Seal for a round signal lead where it leaves a motor's plastic rear cover. Splashes and dust must stay out (IP54).

- Lead: 6.5 mm thick, leaving square to the cover's face.
- Cover: a round pocket in that face, 9.5 mm across at the mouth, 9.3 at the bottom and 2.6 deep. The lead goes on through a hole of about 7 mm.
- Lead guide: screwed down over the seal, it leaves a room 2.2 mm high above the face, with a 7 mm hole for the lead. The nearest screw bosses stand 7.2 mm from the lead's axis.
- It is slid onto the lead by hand, in a warm place with some oil mist.
- 30,000 a year.

Two leak paths have to close: along the jacket, and between cover and guide. One ring of NBR, which stands oil, closes both.

The bore is 5.9 mm, so it stretches by 0.6 over the 6.5 mm jacket and grips it, yet still slides on by hand. The body is 2.5 mm long and tapers from 9.5 mm to 9.1, twice as much as its pocket. The lead swells it by about 0.4 mm, so its end just enters the mouth, finds its own centre and is pressed home. Above it a flange 13 mm across lies on the cover's face, as moulded 0.7 mm clear of the screw bosses. It is 2.64 mm thick in a room of 2.2, so the two screws squeeze it by 17%. Rubber keeps its volume, so lead and screws together spread the flange to about 14.2 mm across. That leaves only 0.1 mm to the bosses, but a touch there does no harm, as the rubber can still spread between them.

It is pressed in a shut mould that parts at the underside of the flange.

The model, in CadQuery:

```python
"""Encoder bush. Its bore grips the lead; the lead guide squeezes its flange onto the cover's face, which is at z = 0."""

import cadquery as cq

OUTLET_ROOM_H = 2.2
ENCODER_BUSH_D = 9.5
ENCODER_BUSH_L = 2.5
ENCODER_BUSH_FLANGE_D = 13
ENCODER_BUSH_BORE_D = 5.9
SQUEEZE = 1.2

lead, body, flange, top = ENCODER_BUSH_BORE_D / 2, ENCODER_BUSH_D / 2, ENCODER_BUSH_FLANGE_D / 2, OUTLET_ROOM_H * SQUEEZE
bush = (
    cq.Workplane("XZ")
    .polyline([(lead, -ENCODER_BUSH_L), (body - 0.2, -ENCODER_BUSH_L), (body, 0), (flange, 0), (flange - 0.1, top), (lead, top)])
    .close()
    .revolve(360, (0, 0, 0), (0, 1, 0))
    .faces(">Z")
    .edges(cq.selectors.RadiusNthSelector(-1))
    .fillet(0.5)
)

result = bush
```
